A 2 kW, 13.56 MHz line needs a shielding housing on the back of an instrument, open to the rear for a flat lid. Datum: centre of the face on the instrument's wall; x along the line, y rearward, z up. Two type N jacks seat on the ends, 105 mm apart, axis at y = 22, z = 0, each with a 15.6 mm boss and M3 screws on an 18.2 mm square. M3 pillars on 88 x 53 mm hold housing and lid, with 40 mm between floor and lid. At (x, z), the instrument's wall has a cable grommet 14 mm across at (-10, 16), standing 2 mm proud, and the floor takes an M3 earth stud at (12, 22). A coil's M3 screw enters the left end at y = 34, z = 18. A trimmer with an M6 bush must face rearward at (-22, -21.5), where the lid has a 13 mm port for its bush and nut. Height is limited to 74 mm. Make 100 a year, with little tooling.

The housing has to be a closed conductor without a casting mould, so it is one laser-cut blank of 1.5 mm aluminium 5052-H32, folded with five bends. The top carries both ends and the floor, and the floor carries the bottom. The four seams left at the ends are TIG welded and dressed flush, then the box is painted, with its contact faces masked.

It measures 105 x 68 mm and is 41.5 mm deep: the 40 mm pillar plus one floor thickness. With the axis at 22 mm, the line runs near the middle of that depth.

The fifth bend folds a tab, 18 mm wide, in from the bottom's rim. It holds the trimmer just under the lid, facing the rear, without an extra bracket. Jack screws go into clinch nuts in 4.2 mm holes, since the sheet is too thin to tap. A 16 mm hole clears the grommet, so the floor sits flat on the wall.

CAD program (FreeCAD, mm):

```python
"""Sensor box."""

import FreeCAD as App
import Part
from FreeCAD import Vector

M3_CLEAR = 3.4
M3_CLINCH = 4.2
SHEET = 1.5
NOTCH = 4
BOX_L, BOX_H, BOX_D = 105, 68, 41.5  # without the lid
SEAM, RELIEF, TAB_W, TAB_H = 0.2, 3.2, 18, 19.5
PILLAR_PITCH = (88, 53)
PILLARS = [(i * PILLAR_PITCH[0] / 2, k * PILLAR_PITCH[1] / 2) for i in (-1, 1) for k in (-1, 1)]
LEAD_AT = (-10, 16)
LEAD_HOLE = 16
STUD_AT = (12, 22)
STUD_D = 3
LINE_Y = 22
JACK_HOLES = 18.2
JACK_HOLE = 16
CHOKE_AT = (34, 18)
STRAP_X = -22
TRIMMER_HOLE = 6.2
TRIMMER_Z = -21.5
REAR = App.Rotation(Vector(1, 0, 0), -90)
DOWN = App.Rotation(Vector(1, 1, 0), 180)  # ledges down, length along y


def rounded_block(width, length, bottom, top, radius):
    """A block along x, with its two long bottom edges rounded."""
    block = Part.makeBox(length, width, top - bottom, Vector(-length / 2, -width / 2, bottom))
    edges = [e for e in block.Edges
             if abs(e.CenterOfMass.x) < 0.01 and abs(e.CenterOfMass.z - bottom) < 0.01]
    return block.makeFillet(radius, edges)


def channel(width, length, ledge, t=SHEET):
    """A web on z = 0 with a ledge folded up along each edge, at an inside radius of one thickness."""
    outside = rounded_block(width, length, 0, ledge, 2 * t)
    inside = rounded_block(width - 2 * t, length, t, ledge, t)
    return outside.cut(inside)


# One blank: both ends fold down from the top, the base from the top and the bottom from the base; the four hidden seams are welded
box = channel(BOX_H, BOX_L - 2 * (SHEET + SEAM), BOX_D)  # base, top and bottom
box.Placement = App.Placement(Vector(0, 0, 0), REAR)
box = box.cut([
    Part.makeBox(2 * RELIEF, BOX_D, 2 * RELIEF, Vector(x - RELIEF, 0, BOX_H / 2 - RELIEF))
    for x in (-BOX_L / 2, BOX_L / 2)
])

# top and ends, with the bend's radius between them and reliefs at the base
ends = channel(BOX_L, BOX_D, BOX_H)
ends.Placement = App.Placement(Vector(0, BOX_D / 2, BOX_H / 2), DOWN)
ends = ends.cut(Part.makeBox(BOX_L, 2 * RELIEF, 2 * RELIEF,
                             Vector(-BOX_L / 2, -RELIEF, BOX_H / 2 - RELIEF)))
box = box.fuse(ends).removeSplitter()

# a tab, folded in from the rim, holds the trimmer toward the rear
notch_w = TAB_W + 2 * SHEET
box = box.cut(Part.makeBox(notch_w, 2 * NOTCH, 2 * NOTCH,
                           Vector(STRAP_X - notch_w / 2, BOX_D - NOTCH, -BOX_H / 2 - NOTCH)))
tab = channel(2 * BOX_D, TAB_W, TAB_H)
tab.translate(Vector(STRAP_X, 0, -BOX_H / 2))
tab = tab.common(Part.makeBox(2 * TAB_W, BOX_D, 2 * TAB_H,
                              Vector(STRAP_X - TAB_W, BOX_D / 2, -BOX_H / 2 - TAB_H / 2)))
box = box.fuse(tab).removeSplitter()

holes = [Part.makeCylinder(TRIMMER_HOLE / 2, SHEET, Vector(STRAP_X, BOX_D, TRIMMER_Z), Vector(0, -1, 0))]

base_holes = [(at, M3_CLEAR) for at in PILLARS] + [(LEAD_AT, LEAD_HOLE), (STUD_AT, STUD_D)]
for (x, z), d in base_holes:
    holes.append(Part.makeCylinder(d / 2, SHEET, Vector(x, 0, z), Vector(0, 1, 0)))

# seats of the N jacks
jack_holes = [(0, 0, JACK_HOLE)]
jack_holes += [(i * JACK_HOLES / 2, k * JACK_HOLES / 2, M3_CLINCH) for i in (-1, 1) for k in (-1, 1)]
for y, z, d in jack_holes:
    holes.append(Part.makeCylinder(d / 2, 2 * BOX_L, Vector(-BOX_L, LINE_Y + y, z), Vector(1, 0, 0)))

holes.append(Part.makeCylinder(M3_CLEAR / 2, SHEET, Vector(-BOX_L / 2, *CHOKE_AT), Vector(1, 0, 0)))

result = box.cut(holes).removeSplitter()
Part.show(result)
```
